We need the middle piece of a scissor lift's inner arm. It has to be pushed lengthwise through a slot in the outer arm during assembly; wide end pieces are then fitted to it.

Centre pivot = datum, x along the arm toward its upper end, z square to it. The slot is 20.3 mm wide and runs 146 mm either way from the pivot along the outer arm. The pivot pin is 12 mm, in bushes 14 mm outside with 1 mm flanges. The foot piece holds this one in an 18.06 mm slot with its roof at z 20 and its end at x -186. It has M6 screws at (-149, 12) and (-147, -3), and 6 mm dowels at (-132, 0) and (-163, 2). Two upper pieces clamp it from both sides with M6 screws at (231, 0), (208, 14) and (208, -12), and dowels at (160, 0) and (217, 0).

At the pivot it bears 48 N m in its plane and 64 N m sideways. Make 60 a year, for damp air.

The slot less two bush flanges leaves 18.3 mm, so this is a flat blade, 18 mm thick. It is milled from 6061 plate and faced to thickness, because both end joints clamp on its faces.

With the thickness given, depth has to bring the stiffness. The blade is 57 mm deep, from z -27 to 30. Sideways bending is the worse case: beside the 14 mm pivot bore 43 mm of depth is left, so 64,000 / (43 x 18² / 6) = 28 MPa. In its own plane 48 N m gives about 5 MPa.

The lower end steps down to z 20 and seats under the foot's roof. The upper end closes to a blunt point at x 241, just beyond its last screw.

Screw holes are 6.6 mm and only clamp. The four dowel holes are reamed to 5.97 mm, so the pins stay in the blade and set both end pieces true to the pivot.

The part in CadQuery (millimetres):

```python
"""Inner arm."""

import cadquery as cq

CLEAR = {3: 3.4, 4: 4.5, 5: 5.5, 6: 6.6, 10: 10.5}
LEAD_IN = 0.5
ARM_HALF = 30
BLADE_HALF = 9
BLADE_UNDER = 27
BOSS = [(198, ARM_HALF), (247, 0, 9), (215, -BLADE_UNDER)]
CHEEK_SCREWS = [(231, 0), (208, 14), (208, -12)]
FOOT_SLOT_FLOOR = 20
FOOT_SCREWS = [(-149, 12), (-147, -3)]
CHEEK_DOWELS = [(160, 0), (217, 0)]
FOOT_DOWELS = [(-132, 0), (-163, 2)]
DOWEL_TIGHT = 5.97


def rounded(points):
    """A polygon; a third number rounds that corner."""
    if sum(a[0] * b[1] - b[0] * a[1] for a, b in zip(points, [*points[1:], points[0]])) < 0:
        points = points[::-1]
    sketch = cq.Sketch().polygon([p[:2] for p in [*points, points[0]]])
    for u, v, r in [p for p in points if len(p) == 3]:
        sketch = sketch.vertices(cq.selectors.NearestToPointSelector((u, v, 0))).fillet(r).reset()
    return sketch


tail = [(-88, -BLADE_UNDER, 20), (-170, -8, 4), (-170, FOOT_SLOT_FLOOR, 2), (-124, FOOT_SLOT_FLOOR, 3.5), (-124, ARM_HALF - 3, 3.4), (-138, ARM_HALF - 3), (-138, ARM_HALF)]
blade = (
    cq.Workplane("XZ", origin=(0, -BLADE_HALF, 0))
    .placeSketch(rounded([*BOSS, *tail]))
    .extrude(-2 * BLADE_HALF)
    # reamed holes along y, with a lead-in at each mouth
    .pushPoints([(0, 0)])
    .hole(14)
    .pushPoints(CHEEK_DOWELS + FOOT_DOWELS)
    .hole(DOWEL_TIGHT)
    .edges("%CIRCLE")
    .filter(lambda e: e.IsClosed())
    .chamfer(LEAD_IN)
    # screw clearance holes
    .pushPoints(CHEEK_SCREWS + FOOT_SCREWS)
    .hole(CLEAR[6])
)

result = blade
```
